One axle over each digit of a hand exoskeleton joins lever, crank, two line pulleys and finger cuff, and turns an angle sensor. Datum: the crank's middle; mm to either side.

- Crank: two cheeks at 2.1–3.6, holes 2.92 mm. The axle must turn with it.
- Lever's bush: 4 mm wide, in the middle, bore 3.0.
- Pulleys: 3.7–8.4 on both sides, bore 3.0.
- Cuff's cheeks: 8.5–10.3 on both sides, bore 3.0. They carry the axle.
- Sensor's rotor: 11.2–13.8 on the left only, bore 3.0 with a flat 1.03 from the axis, which faces along the crank.
- Loads: the lever pushes with up to 92 N in the middle, and one pulley adds up to 76 N, 6 mm to the left.
- The next fingers' parts begin 11.5 to the right and 15 to the left.
- 150 a year.

The axle is a 2.95 mm pin: it runs in the 3.0 mm bores and is a press fit in the crank's 2.92.

The cuff's cheeks support it 9.4 mm either side of the middle. The lever gives 46 N × 9.4 mm = 432 N·mm there, and the pulley at most another 127. On this diameter that is 222 MPa, against 400 for cold-drawn 303, which leaves room for the crank's own pull. The stainless bar needs no plating, which would upset the fits.

It is turned from bar with its head on the right. The head is 5 mm across and only 1 mm thick, and ends at 11.4 mm, just short of the next finger. The other end reaches 14.1 mm to the left, through the rotor, with a 0.3 mm chamfer to lead it in. A flat 1.0 mm from the axis is milled last. It starts 0.4 mm outside the cuff's cheek, so the bearing there stays round.

The model, in build123d:

```python
"""Crank axle."""

from build123d import *

AXLE = 2.95  # finger axles
AXLE_FLAT = 1.0  # from the axis to a flat
PLAY = 0.1
LEAD_IN = 0.3
IDLER_W = 4.7
CRANK_W = 7.2
DRUM_Z = CRANK_W / 2 + PLAY  # inner faces of the line pulleys (idlers)
CHEEK_IN = DRUM_Z + IDLER_W + PLAY
CHEEK_T = 1.8
CHEEK_OUT = CHEEK_IN + CHEEK_T
AXLE_HEAD_D = 5
AXLE_HEAD_T = 1
ROTOR_T = 2.7
SENSOR_BOARD_T = 0.8


def outline(*points, mode=Mode.ADD):
    """A polygon in the sketch that is being drawn, whichever way round its corners are given."""
    points = [(p.X, p.Y) for p in map(Vector, points)]
    area = sum(a[0] * b[1] - a[1] * b[0] for a, b in zip(points, points[1:] + points[:1]))
    Polygon(*(points if area > 0 else points[::-1]), align=None, mode=mode)


def flat_on(z0, z1, distance):
    """Cuts a flat that faces +X on a round part along Z."""
    with Locations((distance, 0, z0)):
        Box(10, 20, z1 - z0, align=(Align.MIN, Align.CENTER, Align.MIN), mode=Mode.SUBTRACT)


def half_section(*corners):
    """The section of a turned piece from its corners (diameter, z), ready to revolve about Z."""
    with BuildSketch(Plane.XZ) as section:
        outline(*[(d / 2, z) for d, z in corners])
    return section.sketch


def axle_tip(z):
    return [(AXLE, z + LEAD_IN), (AXLE - 2 * LEAD_IN, z), (0, z)]


CRANK_AXLE_END = -(CHEEK_OUT + SENSOR_BOARD_T + ROTOR_T + 0.3)
CRANK_AXLE_FLAT = -CHEEK_OUT - 0.4

head = CHEEK_OUT + PLAY
with BuildPart() as axle:
    revolve(half_section((0, head + AXLE_HEAD_T), (AXLE_HEAD_D, head + AXLE_HEAD_T), (AXLE_HEAD_D, head), (AXLE, head), *axle_tip(CRANK_AXLE_END)), Axis.Z)
    flat_on(CRANK_AXLE_END, CRANK_AXLE_FLAT, AXLE_FLAT)  # turns the sensor

result = axle.part
```
